This part closes the rear of a drum motor and joins the stator to a standing shaft. Distances are from the stator's end face.

The stator is 96.04 mm across. Its coil ends reach 24 mm out, between 60 and 82 mm in diameter. The rotor's 6003 bearing (35 × 10) lies at 23 to 33 mm, with a 1.7 mm wave washer behind it. The shaft is 25.04 mm thick with an 8 × 7 × 28 key on top; it ends at 37 mm and its shoulder rests at 70 mm. Four M5 tie screws with 8.5 mm heads run 52.5 mm from the axis, at 45 degrees to the vertical.

Five leads pass out above the axis, oil must flow through below it, and an earth wire needs an M4 screw. The surrounding shell has a 118 mm bore.

Belt pull bends the joint with 47 N m, and a jam twists the shaft with 225 N m. Oil exceeds 100 °C. 1,000 a year.

The key decides the material. In a jam it pushes with 225 N m / 12.5 mm = 18 kN on 20 × 3 mm, or 300 MPa if the press fit carried nothing. Grey iron could crack there, so I take ductile GJS-600. Sand casting suits a deep cup at 1,000 a year, since patterns are cheap; the cup's as-cast inside has 2 degrees of draft and 2.5 mm fillets.

A 96 mm register, 5 mm deep, centres the stator. The cup behind it is 88 mm wide and 28 mm deep, which leaves at least 2 mm round the coil ends and 4 mm beyond them. An inner hub holds the bearing in a 35 mm bore whose floor lies at 34.7 mm, so the wave washer has its 1.7 mm. The outer hub is 46 mm across and keeps at least 6.7 mm of iron round the keyway.

Two 13 mm windows in the 7 mm floor pass leads above and oil below, with the tapped earth hole midway between them. The 114 mm rim takes the tie screws and clears the shell by 2 mm.

The part in CadQuery (millimetres):

```python
"""Motor flange. z runs outward from the stator's end face, and x points up."""

from math import cos, radians, sin, tan
import cadquery as cq

EDGE = 0.5
CLEAR = {4: 4.5, 5: 5.5, 6: 6.6}  # clearance holes
SHAFT_D = 25
SHAFT_KEY = (8, 7, 28, 4, 3.3)
DRAFT, CAST_R = 2, 2.5
CUP_D, CUP_DEPTH, CUP_HUB_D, CUP_HUB_H, CUP_RIM_D, CUP_RIM_T, SKIRT = 88, 28, 48, 10, 114, 5, 5
BACK_L, BACK_HUB_D, MOTOR_FLANGE_L, WINDOW_D, WINDOW_R, WINDOW_ANGLES = 35, 46, 70, 13, 34, (0, 180)
TIE_SCREW, TIE_R, TIE_ANGLES = 5, 52.5, (45, 135, 225, 315)
STATOR_D = 96
ROTOR_BEARING_D = 35
ROTOR_BEARING_W = 10
ROTOR_SHOULDER = 23
WAVE_H = 1.7
EARTH_SCREW = 4
FRAME_EARTH = (0, -34)


def polar(r, angle):
    return r * cos(radians(angle)), r * sin(radians(angle))


def circle_of(r, angles):
    return [polar(r, a) for a in angles]


ROTOR_SEAT = ROTOR_SHOULDER + ROTOR_BEARING_W  # from the stator's end


def outline(z, *steps, inside=False):
    """A turned outline as (radius, z) points: steps of (diameter, end[, chamfer]) from z on, with each standing edge chamfered."""
    out, beyond = (-1, 1000) if inside else (1, 0)
    sizes, points = [beyond, *(step[0] for step in steps), beyond], []
    for before, after, (d, end, *edge) in zip(sizes, sizes[2:], steps):
        edge, = edge or [EDGE]
        first, last = (min(edge, max(out * (d - other) / 2, 0)) for other in (before, after))
        points += [(d / 2 - out * first, z), (d / 2, z + edge * (first > 0)), (d / 2, end - edge * (last > 0)), (d / 2 - out * last, end)]
        z = end
    return list(dict.fromkeys((round(r, 4), round(z, 4)) for r, z in points))


MOTOR_FLANGE_OUT = outline(-SKIRT, (CUP_RIM_D, CUP_RIM_T), (STATOR_D, BACK_L), (BACK_HUB_D, MOTOR_FLANGE_L))
MOTOR_FLANGE_IN = outline(-SKIRT, (STATOR_D, 0), (CUP_HUB_D, CUP_DEPTH - CUP_HUB_H, 0), (ROTOR_BEARING_D, ROTOR_SEAT + WAVE_H), (SHAFT_D, MOTOR_FLANGE_L), inside=True)


def turned(outside, inside):
    """Revolves the section between two outlines."""
    return cq.Workplane("XZ").polyline([*outside, *reversed(inside)]).close().revolve(360, (0, 0, 0), (0, 1, 0))


def holes(places, d, z, depth):
    """Holes from the face at z; a negative depth goes down."""
    return cq.Workplane("XY", origin=(0, 0, z)).pushPoints(places).circle(d / 2).extrude(depth)


def keyway(key, d, length):
    return cq.Workplane("XY").box(d / 2 + key[4], key[0], length, centered=(False, True, False))


def cup_hollow():
    """The as-cast room for the winding's end."""
    lean, hub_z = tan(radians(DRAFT)), CUP_DEPTH - CUP_HUB_H
    points = [(0, -2 * SKIRT), (CUP_D / 2 + 2 * SKIRT * lean, -2 * SKIRT), (CUP_D / 2 - CUP_DEPTH * lean, CUP_DEPTH),
              (CUP_HUB_D / 2, CUP_DEPTH), (CUP_HUB_D / 2 - (CUP_HUB_H + CAST_R) * lean, hub_z - CAST_R), (0, hub_z - CAST_R)]
    section = (
        cq.Sketch()
        .polygon([*points, points[0]])
        .vertices(cq.selectors.BoxSelector((1, 1, -1), (CUP_D, CUP_D, 1)))
        .fillet(CAST_R)
        .reset()
    )
    return cq.Workplane("XZ").placeSketch(section).revolve(360, (0, 0, 0), (0, 1, 0))


through = CUP_DEPTH - CAST_R - BACK_L
flange = (
    turned(MOTOR_FLANGE_OUT, MOTOR_FLANGE_IN)
    .cut(cup_hollow())
    .cut(keyway(SHAFT_KEY, SHAFT_D, MOTOR_FLANGE_L))
    .cut(holes(circle_of(WINDOW_R, WINDOW_ANGLES), WINDOW_D, BACK_L, through))  # leads above, oil below
    .cut(holes([FRAME_EARTH], EARTH_SCREW, BACK_L, through))
    .cut(holes(circle_of(TIE_R, TIE_ANGLES), CLEAR[TIE_SCREW], -SKIRT, SKIRT + CUP_RIM_T))
)

result = flange
```
